The pan shaft of a camera mount hangs from the yoke's floor, and a servo lead runs down inside it. Datum: the floor's upper face; depths are below it.

- The floor is 2.5 mm of 5052 aluminium with a 19.3 mm hole. The shaft is fixed in it for good, square to it. On top there is room 32 mm across.
- A gear of 19.1 mm bore sits at 2.5 to 12 mm. A plain bearing of 19.1 mm bore spans 13.6 to 38.1 mm.
- A set collar of 19.05 mm bore spans 39.8 to 54.1 mm and stops the shaft lifting out. Its screw, with a 4.2 mm point, bears at 47 mm.
- A plug 8.5 × 3 mm end-on must pass. The lead twists 270° each way.
- Load: 100 N sideways, 71 mm above the datum.
- 100 a year, dry.

The shaft is turned from heavy-wall 6061-T6 tube, which welds to the aluminium floor. A lip, 26 mm across and 2.2 mm high, rests on the floor. It holds the shaft square while the weld is run.

One outside diameter, 19 mm, serves gear, bearing and collar. Bending is greatest at the bearing's top edge: 100 N × 84.6 mm / 335 mm³ = 25 MPa, with a 16 mm bore and 1.5 mm walls.

Lower down the bore narrows to 13 mm through a short cone, because the collar's screw needs metal behind it. The screw's point stands in a groove 0.8 mm deep and 6.6 mm wide. Under it 2.2 mm of wall remains; with the wider bore it would be 0.7. The plug still passes with room to spare.

Both mouths are rounded to 1.5 mm so that the twisting lead doesn't chafe.

CAD program (CadQuery, mm):

```python
"""Hollow shaft. z = 0 lies on the yoke's floor, where the lip seats the tube square for welding."""

import cadquery as cq

INCH = 25.4
SHEET = 2.5
EDGE = 0.3  # edge break and lead-in of turned pieces
LEG_L = INCH
BASE_Z = 2 * LEG_L
PAN_FACE = INCH * 3 / 8
TUBE_D, TUBE_BORE = 19, 16  # runs in the body's bore with 0.1 of play
TUBE_THROAT, TUBE_BORE_DEPTH, TUBE_CONE_L = 13, 20, 3  # a thicker wall bears the collar's set screw
TUBE_MOUTH = 1.5  # both ends of the bore are rounded for the lead
BEAD_D, BEAD_H, BEAD_RIM = 26, 2.2, 2
BODY_L = 19
NOSE_L = 2.7
SPIGOT_L = 2.75
THRUST_T = 1.6
PAN_END_PLAY = 0.15  # set by the collar
PAN_COLLAR = dict(bore=INCH * 3 / 4, d=INCH * 5 / 4, width=INCH * 9 / 16, screw=INCH * 5 / 16, screw_l=INCH / 4)  # stock 3/4 inch set collar, 5/16-18 UNC
TUBE_GROOVE_D, TUBE_GROOVE_W = 17.4, 6.6  # the set screw's point stands in it, so the yoke can't lift out
PAN_GEAR_Z = BASE_Z + SPIGOT_L + THRUST_T
FLOOR_Z = PAN_GEAR_Z + PAN_FACE
LOWER_THRUST_Z = BASE_Z - BODY_L - NOSE_L - THRUST_T
PAN_COLLAR_Z = LOWER_THRUST_Z - PAN_END_PLAY - PAN_COLLAR["width"]
TUBE_L = FLOOR_Z + SHEET - PAN_COLLAR_Z  # under the bead
TUBE_GROOVE_Z = PAN_COLLAR["width"] / 2  # from the tube's lower end

shaft = (
    cq.Workplane("XZ")
    .polyline([
        (TUBE_THROAT / 2, -TUBE_L),
        (TUBE_D / 2, -TUBE_L),
        (TUBE_D / 2, TUBE_GROOVE_Z - TUBE_L - TUBE_GROOVE_W / 2),
        (TUBE_GROOVE_D / 2, TUBE_GROOVE_Z - TUBE_L - TUBE_GROOVE_W / 2),
        (TUBE_GROOVE_D / 2, TUBE_GROOVE_Z - TUBE_L + TUBE_GROOVE_W / 2),
        (TUBE_D / 2, TUBE_GROOVE_Z - TUBE_L + TUBE_GROOVE_W / 2),
        (TUBE_D / 2, 0),
        (BEAD_D / 2, 0),
        (BEAD_D / 2, BEAD_H),
        (TUBE_BORE / 2, BEAD_H),
        (TUBE_BORE / 2, -TUBE_BORE_DEPTH),
        (TUBE_THROAT / 2, -TUBE_BORE_DEPTH - TUBE_CONE_L),
    ])
    .close()
    .revolve(360, (0, 0), (0, 1))
)
shaft = shaft.faces(">Z").edges(cq.selectors.RadiusNthSelector(-1)).fillet(BEAD_RIM)
shaft = shaft.faces(">Z").edges(cq.selectors.RadiusNthSelector(0)).fillet(TUBE_MOUTH)
shaft = shaft.faces("<Z").edges(cq.selectors.RadiusNthSelector(-1)).chamfer(EDGE)
shaft = shaft.faces("<Z").edges(cq.selectors.RadiusNthSelector(0)).fillet(TUBE_MOUTH)

result = shaft
```
